We need the cutting blade for bypass pruning shears: live stems to 15 mm, sap and rain, often put away wet. It must not rust or chip easily.

From the pivot axis, x toward the jaws: it turns on an 8.46 mm bolt shoulder, in a 3 mm space between a flat seat in front and the hook's sliding face behind. Two 3.2 mm rivets at (13.7, 6.9) and (-10.2, -5) drive it with 30 N m; their distance scatters by 0.1 mm. Their 90° heads must stay below the rear face.

Shut, the edge must have passed the hook's counter edge, which runs through (30, -5.5), (50, -2) and (60, 6). The blade also stops the jaws at 35° open, against a radial wall at 170°, 8.6 to 11.2 mm out, with up to 1500 N. A stem 30 mm out pushes with 1000 N. Quantity: 50,000 a year.

Rust and chipping rule out a very hard tool steel. I use 420 stainless at about 53 HRC, blanked from strip, hardened, then ground on both faces and on the bevels. It is 3 mm thick to fill its space.

The edge is an arc of 45 mm radius. Shut, it lies about 6 mm past the counter edge at x = 30 and 3 mm past it at x = 60. Only the front is bevelled, at 16° with a 23° facet about 1.6 mm wide at the edge, so the rear face stays flat against the hook. A blade left flat has nothing to press its edge on the hook, and thin stems can fold in between. So, after grinding, I have the blade bent 0.3° toward the hook from x = 17 on, 0.25 mm at the tip. Fitted, it is sprung flat, and so presses its edge on the hook. The model shows it in that state; the drawing gives the set as a note.

The front rivet gets a round hole. The rear one gets a slot with 0.25 mm to spare each way, pointing at the front rivet: it takes up the scatter but still carries the torque. Both are countersunk to 4.8 mm at the rear face.

A tooth with a radial flank at 135° meets the wall after 35°. The bore is 8.5 mm.

The model, in CadQuery:

```python
"""Blade."""

from math import cos, radians, sin, tan
import cadquery as cq

BLADE_T = 3  # drawn as fitted, sprung flat: the free blade is bent 0.3 degrees toward the hook (-z) from x = 17 on
EDGE_CENTRE, EDGE_R, EDGE_HEEL, EDGE_TIP = (26.3, 33), 45, 252, 327.5
EDGE_RUN, TIP_R = 1.5, 0.4  # the edge runs on straight past both ends of its arc
PLUNGE, BEVEL_SWEEP = 247, 90  # where the bevel starts and how far it runs, in degrees about the edge's centre
BEVEL_W, BEVEL_ANGLE, EDGE_ANGLE = 9.7, 16, 23
BLADE_BACK = [(51, 8, 55), (26.7, 12.7, 60), (7.5, 9.4, 35)]
BLADE_TAIL = [(-7.8, 1.4, 4), (-13.8, -3.6, 3), (-13.8, -7.8, 3), (1.5, -11, 18), (7.8, -9.3, 1.6), (9.6, -7.8, 1.6)]
PINS = [(13.7, 6.9), (-10.2, -5)]
PIN_D, PIN_HEAD_D, PIN_SUNK = 3.2, 4.4, 0.2  # swelled to the width of its holes; the countersunk head lies below the sliding face
PIN_SINK_D = PIN_HEAD_D + 2 * PIN_SUNK
PIN_FLOAT = 0.25  # each way: the rear pin lies in a slot of the blade that points at the front pin
PIN_SLOT = cq.Plane(origin=PINS[1], xDir=cq.Vector(PINS[0]) - cq.Vector(PINS[1]), normal=(0, 0, 1))
TOOTH_ANGLE, TOOTH = 135, [(13.4, 0.8), (7.3, 1.2)]  # its flank: (distance from the pivot, radius)
BORE_D = 8.5


def polar(radius, angle, centre=(0, 0)):
    return centre[0] + radius * cos(radians(angle)), centre[1] + radius * sin(radians(angle))


def rounded(corners):
    """The face inside an outline."""
    points = [c[:2] for c in corners]
    shape = cq.Sketch().polygon(points + points[:1])
    for x, y, radius in corners:
        shape = shape.reset().vertices(cq.selectors.NearestToPointSelector((x, y, 0))).fillet(radius)
    return shape.reset()


def blade_outline():
    """The blank: its back, stop tooth and tail, then the cutting edge from heel to tip."""
    sweep = (EDGE_TIP - EDGE_HEEL) / 2
    apex = polar(EDGE_R / cos(radians(sweep)), EDGE_HEEL + sweep, EDGE_CENTRE)
    heel = polar(-EDGE_RUN, EDGE_HEEL + 90, polar(EDGE_R, EDGE_HEEL, EDGE_CENTRE))
    tip = polar(EDGE_RUN, EDGE_TIP + 90, polar(EDGE_R, EDGE_TIP, EDGE_CENTRE))
    tooth = [(*polar(reach, TOOTH_ANGLE), radius) for reach, radius in TOOTH]
    return BLADE_BACK + tooth + BLADE_TAIL + [(*heel, 0), (*apex, EDGE_R), (*tip, TIP_R)]


def blank():
    """The outline with its corners rounded; a radius of 0 leaves a corner sharp."""
    corners = blade_outline()
    points = [c[:2] for c in corners]
    shape = cq.Sketch().polygon(points + points[:1])
    for x, y, radius in corners:
        if radius:
            shape = shape.reset().vertices(cq.selectors.NearestToPointSelector((x, y, 0))).fillet(radius)
    return shape.reset()


blade = (
    cq.Workplane("XY")
    .placeSketch(blank())
    .extrude(BLADE_T)
    .faces("<Z")
    .workplane(origin=(0, 0, 0))
    .hole(BORE_D)
    .faces("<Z")
    .workplane(origin=(*PINS[0], 0))
    .cskHole(PIN_D, PIN_SINK_D, 90)
)

for width, depth, taper in ((PIN_D, BLADE_T, 0), (PIN_SINK_D, (PIN_SINK_D - PIN_D) / 2, 45)):  # slot and its countersink
    blade = blade.cut(cq.Workplane(PIN_SLOT).slot2D(2 * PIN_FLOAT + width, width).extrude(depth, taper=taper))

bevel_plane = cq.Plane(origin=EDGE_CENTRE, xDir=polar(1, PLUNGE), normal=polar(1, PLUNGE - 90))
for width, angle in ((BEVEL_W, BEVEL_ANGLE), (BLADE_T / tan(radians(EDGE_ANGLE)), EDGE_ANGLE)):  # bevel, cutting edge
    top, low = (polar(run, -angle, (EDGE_R - width, BLADE_T)) for run in (-1, width + 2))
    blade = blade.cut(
        cq.Workplane(bevel_plane)
        .polyline([top, low, (low[0], top[1])])
        .close()
        .revolve(BEVEL_SWEEP, (0, 0), (0, 1))
    )

result = blade
```
